We need the dial shaft of a hand pipette. It sets the plunger's upper stop and drives the counter, and the 3 mm plunger rod slides through it. It goes in from above.

Heights in mm from the underside of the upper bearing deck:
- Bearings, 7.1 bore: 0 to 2.6 and −26.9 to −25.1.
- Thrust washer, 0.5 thick, under the upper deck; below it a 0.7 E-clip for a 6 mm groove. They limit its rise.
- Drive gear from −24.95 to −23.05 and lock wheel from 2.75 to 9.1, with 6.97 holes and a flat 3.05 from the axis.
- Number rings, 7.1 bore: −22.95 to −1.45.
- Clutch ring, 7.2 bore: 18.6 to 22.1.
- Stop sleeve, M6 × 0.75, top face at −27.2, tightened upward.
- Stop nut, same thread; its top travels from −31.6 to −43.5.

Room: −46.7 to 25.6. Torque: 100 N·mm, estimated. Autoclaved at 121 °C. 20,000 a year.

The rod has to pass through the shaft that turns the stop, so this is a tube: 7 mm outside, with a 3.2 mm bore for the 3 mm rod. I start from drawn tube, because a drilled bore 71.5 mm long would be 22 diameters deep. Stainless 303 turns well and stands the steam.

The lower end is turned down to M6 × 0.75. That leaves a shoulder for the stop sleeve to tighten against, and a 1.2 mm relief lets the thread end short of it. The relief is the thinnest section, 5 mm over the bore. At 100 N·mm it sees 100 × 2.5 / 51 = 5 MPa. The thread reaches low enough to leave the nut 2.5 mm of full thread at the bottom of its travel.

One flat, 0.45 mm deep, is milled along the whole 7 mm part. Lock wheel and drive gear can then both be pressed on from the threaded end, 0.03 mm tight, and neither can turn on the shaft. The clip's groove is 0.75 mm wide.

The model, in FreeCAD:

```python
"""Spindle, upright, with z = 0 at its threaded lower end, 46.4 mm below the underside of the upper bearing deck.

SPINDLE_H, STOP_H, THRUST_H, CLIP_H and the counter bay's floor and ceiling are heights above the handle's foot,
which lies 78.4 mm below that underside.
"""

import FreeCAD as App
import Part
from FreeCAD import Vector

SPINDLE_THREAD = 6
RELIEF_W = 1.2
MASK_Y = -7.7
COUNTER_BAY = (8.55, 53.4, 78.6, MASK_Y)  # half width, floor, ceiling, parting
WASHER_T = 0.5
SPINDLE_H, SPINDLE_L, SPINDLE_D, SPINDLE_BORE, FLAT = 32, 71.5, 7, 3.2, 3.05
STOP_H = 31.4
STOP_L = 19.8
THREAD_L = STOP_H + STOP_L - SPINDLE_H
RELIEF_D = 5
CLIP_GROOVE, CLIP_T, THRUST_H = 6, 0.7, COUNTER_BAY[2] - 0.2
CLIP_H = THRUST_H - WASHER_T - CLIP_T


def profile(*points):
    """The half section (r, z) of a round piece."""
    corners = [Vector(u, 0, v) for u, v in points]
    return Part.Face(Part.makePolygon(corners + corners[:1]))


# A tube, in which the greased plunger rod slides
r, thread, groove = SPINDLE_D / 2, SPINDLE_THREAD / 2, CLIP_H - SPINDLE_H
spindle = profile((SPINDLE_BORE / 2, 0), (thread - 0.4, 0), (thread, 0.4), (thread, THREAD_L - RELIEF_W),
                  (RELIEF_D / 2, THREAD_L - RELIEF_W), (RELIEF_D / 2, THREAD_L), (r, THREAD_L), (r, groove - 0.05),
                  (CLIP_GROOVE / 2, groove - 0.05), (CLIP_GROOVE / 2, groove + CLIP_T), (r, groove + CLIP_T),
                  (r, SPINDLE_L - 0.4), (r - 0.4, SPINDLE_L), (SPINDLE_BORE / 2, SPINDLE_L))
spindle = spindle.revolve(Vector(0, 0, 0), Vector(0, 0, 1), 360)
spindle = spindle.cut(Part.makeBox(r, SPINDLE_D, SPINDLE_L + 1, Vector(FLAT, -r, 0)))

result = spindle
Part.show(result)
```
